Design the rear cover of a robot joint. It keeps dust and splashes from the electronics and is the surface that people see and may bump into.

The datum is the point where the housing's slanted rim plane crosses the joint's axis.

- Housing rim: 188 mm outside, 176 inside, square to nothing: its plane leans 22° from level.
- A 2 mm foam gasket lies on the rim and seals when squeezed to 1.3 mm.
- Three seats with M3 threads stand 44.2 mm above the datum on a 92 mm circle, at 60°, 180° and 300° from the rim's high side. They face along the axis.
- Inside, a hose fitting 11 mm across rises on the axis to 53.7 mm. Its 6 mm hose leaves toward the high side, 49 mm above the datum, and turns down within a radius of about 75 mm.
- 200 a year.

The shape is a dome on a slanted rim, so neither bent sheet nor turning gives it. Two hundred a year is few for a mould, but this one is a plain straight pull: the walls, the bosses and the screw wells all draw along the axis. PC-ABS takes knocks and is coloured right through, so there is no paint to chip.

The wall is about 3 mm. The side runs up from the 188 mm rim and curves in by about 25 mm toward a flat top 59 mm above the datum, so there is no hard edge. That leaves about 2 mm over the hose fitting.

Three bosses, 10.4 mm across at the foot, stand on the seats. These set the cap's height, so the foam is squeezed to 1.3 mm however hard the screws are turned. Each screw head sits on a 5 mm floor at the bottom of a 6.5 mm well, out of sight. The boss wall round the well is only about 2 mm, to limit sink marks.

The model, in CadQuery:

```python
"""Large cap. z = 0 is the housing's front face, 178 mm below the brief's datum; z runs along the joint's axis to the cap's top, and x points to the rim's high side."""

from math import cos, hypot, radians, sin, tan
import cadquery as cq

CLEARANCE = {2.5: 2.9, 3: 3.4, 4: 4.5, 5: 5.5, 6: 6.6, 8: 9.0, 10: 11.0, 12: 13.5, 16: 17.5}
COUNTERBORE = {3: 6.5, 4: 8, 5: 10, 6: 11, 8: 15, 10: 18, 12: 20}


def polar(r, angle):
    return (r * cos(radians(angle)), r * sin(radians(angle)))


def circle_of(count, diameter, start=0):
    return [polar(diameter / 2, start + k * 360 / count) for k in range(count)]


CAP_SLANT = 22
CAP_WALL = 3
CAP_GAP = 1.3
BOARD = 1.6
STANDOFF_START = 60
CABLE_PLATE = 1.52
HOLDER = 2.5

brake_width = 20
posts = circle_of(3, 92, STANDOFF_START)  # circle of the standoffs and the brake's screws
standoffs = (8, 10, 20)  # under the encoder reader, the drive board and the cable plate

barrel = 188
seam = 178  # where the cap's slanted seam crosses the axis
top = 237
crown = 30  # width of the cap's rounded edge
stator = (115, 72, 77, 145)  # outside, bore, from, to

floor = stator[3] + 2
back = floor + 10
reader = back + brake_width + standoffs[0] + HOLDER
foot = reader + sum(standoffs[1:]) + 2 * BOARD + CABLE_PLATE


def cap_loft(wall):
    """Loft of the cap's sections, which turn from the slanted seam to the level top while they draw in."""
    wires, rim = [], seam + CAP_GAP / cos(radians(CAP_SLANT)) - bool(wall)
    for k in range(10):
        rise, draw = sin(radians(9.5 * k)) / sin(radians(85.5)), 1 - cos(radians(9.5 * k)) ** 0.7
        draw += 0.07 * (rise - draw)  # draft at the rim
        r, slope = barrel / 2 - wall - (crown - wall / 2) * draw, tan(radians(CAP_SLANT)) * (1 - rise)
        ellipse = cq.Edge.makeEllipse(
            r * hypot(1, slope),
            r,
            pnt=cq.Vector(0, 0, rim + (top - wall - rim) * rise),
            dir=cq.Vector(-slope, 0, 1),
            xdir=cq.Vector(1, 0, slope),
        )
        wires.append(cq.Wire.assembleEdges([ellipse]))
    return cq.Workplane(obj=cq.Solid.makeLoft(wires))


CAP_FLOOR = 5  # under the heads of the cap's screws

# The hollow of the cap, round its three bosses.
bosses = cq.Workplane("XY", origin=(0, 0, foot)).pushPoints(posts).circle(5.2).extrude(top - foot, taper=-1)
cap_room = cap_loft(CAP_WALL).cut(bosses)

r, head = CLEARANCE[3] / 2, COUNTERBORE[3] / 2
screw_well = (
    cq.Workplane("XZ")
    .polyline([(0, foot), (r, foot), (r + 0.1, foot + CAP_FLOOR), (head, foot + CAP_FLOOR), (head + 0.3, top + 1), (0, top + 1)])
    .close()
    .revolve(360, (0, 0, 0), (0, 1, 0))
)

cap = cap_loft(0).cut(cap_room)
for x, y in posts:
    cap = cap.cut(screw_well.translate((x, y, 0)))

result = cap
```
